- The middle piece of a universal joint between a leg and a simulator dome. 12 a year.
- Datum: the point where its two axes cross at right angles.
- First axis: two tapered roller bearings 50 × 80 × 20, with the inner rings' inner faces 120 mm either side of the datum. Seals run on 60 mm diameter from 111 to 119 mm out.
- Second axis: a 40 mm pin in the leg's fork. On it sit two tapered roller bearings 40 × 68 × 19, inner faces 34 mm apart, each covered by a 68 mm seal 7 mm wide.
- The fork is 90 mm wide inside and 95 mm deep from the datum.
- Load: 24.8 kN either way along the leg, and 220 N m of twist about it.
- Both axes swing through tens of degrees, all day. Greased, indoors.

One axis needs journals and the other needs seats, so I turn a bar with a journal at each end and cut an eye through its middle. The body is 130 mm across and 100 mm long, milled to 88 mm between flats, which leaves 1 mm each side in the fork.

The eye's seats are bored from both flats down to a 60 mm hole, whose 4 mm shoulders locate the outer rings. About 14 mm of steel remains round each seat at its thinnest.

Each end bearing carries 12.4 kN, some 76 mm from the root of the 60 mm neck. That gives roughly 45 MPa, easy for 42CrMo4 at 650 MPa yield, and a 4 mm bevel softens the corner.

Both axes must cross truly, so the eye's seats are ground in line first and the journals afterwards. The 50 mm journals are 0.02 mm over size for tight inner rings. The finish is blackening, which adds no thickness to the fits.

CAD program (FreeCAD, mm):

```python
"""Upper cross."""

import FreeCAD as App
import Part
from FreeCAD import Vector

PIN_BEARING, CROSS_BEARING = (40, 68, 19), (50, 80, 20)  # 32008 X, 32010 X: bore, outside, width
CROSS_SEAL = (60, 80, 8)
LEAD_IN = 1
SNUG = 0.02  # interference of a bearing's ring: m5 on the shaft, N7 in the housing
CROSS_JOURNAL = CROSS_BEARING[0] + SNUG
PIN_BORE = PIN_BEARING[1] - SNUG
EYE_D, EYE_L, EYE_W, EYE_CHAMFER, EYE_ROOT, EYE_LAND, EYE_BORE = 130, 100, 88, 12, 4, 17, 60
CROSS_SHOULDER = 120


def half_section(corners):
    """Half of a turned piece's section, from corners (diameter, z) or (diameter, z, chamfer)."""
    spots, outline = [Vector(c[0] / 2, 0, c[1]) for c in corners], []
    for k, corner in enumerate(corners):
        if len(corner) > 2:
            for other in (spots[k - 1], spots[(k + 1) % len(spots)]):
                outline.append(spots[k] + (other - spots[k]).normalize() * corner[2])
        else:
            outline.append(spots[k])
    return Part.Face(Part.makePolygon(outline + outline[:1]))


def cut_eye(body):
    """The flats and the two bearing seats of a second pivot, along x."""
    for side in (1, -1):
        spot, inward = Vector(side * EYE_W / 2, 0, 0), Vector(-side, 0, 0)
        low_x = EYE_W / 2 if side > 0 else -EYE_W / 2 - EYE_D
        body = body.cut(Part.makeBox(EYE_D, EYE_D, EYE_D, Vector(low_x, -EYE_D / 2, -EYE_D / 2)))
        body = body.cut(Part.makeCone(PIN_BORE / 2 + LEAD_IN, PIN_BORE / 2 - LEAD_IN, 2 * LEAD_IN, spot, inward))
        body = body.cut(Part.makeCylinder(PIN_BORE / 2, EYE_W / 2 - EYE_LAND, spot, inward))
    return body.cut(Part.makeCylinder(EYE_BORE / 2, EYE_W, Vector(-EYE_W / 2, 0, 0), Vector(1, 0, 0)))


CROSS_END = CROSS_SHOULDER + CROSS_BEARING[2] - 1
CROSS_SECTION = [(0, -CROSS_END), (CROSS_JOURNAL, -CROSS_END, LEAD_IN), (CROSS_JOURNAL, -CROSS_SHOULDER), (CROSS_SEAL[0], -CROSS_SHOULDER, LEAD_IN),
                 (CROSS_SEAL[0], -EYE_L / 2, EYE_ROOT), (EYE_D, -EYE_L / 2, EYE_CHAMFER)]
CROSS_SECTION += [(d, -z, *edge) for d, z, *edge in reversed(CROSS_SECTION)]


def make_upper_cross():
    cross = half_section(CROSS_SECTION).revolve(Vector(0, 0, 0), Vector(0, 0, 1), 360)
    return cut_eye(cross).removeSplitter()


result = make_upper_cross()
Part.show(result)
```
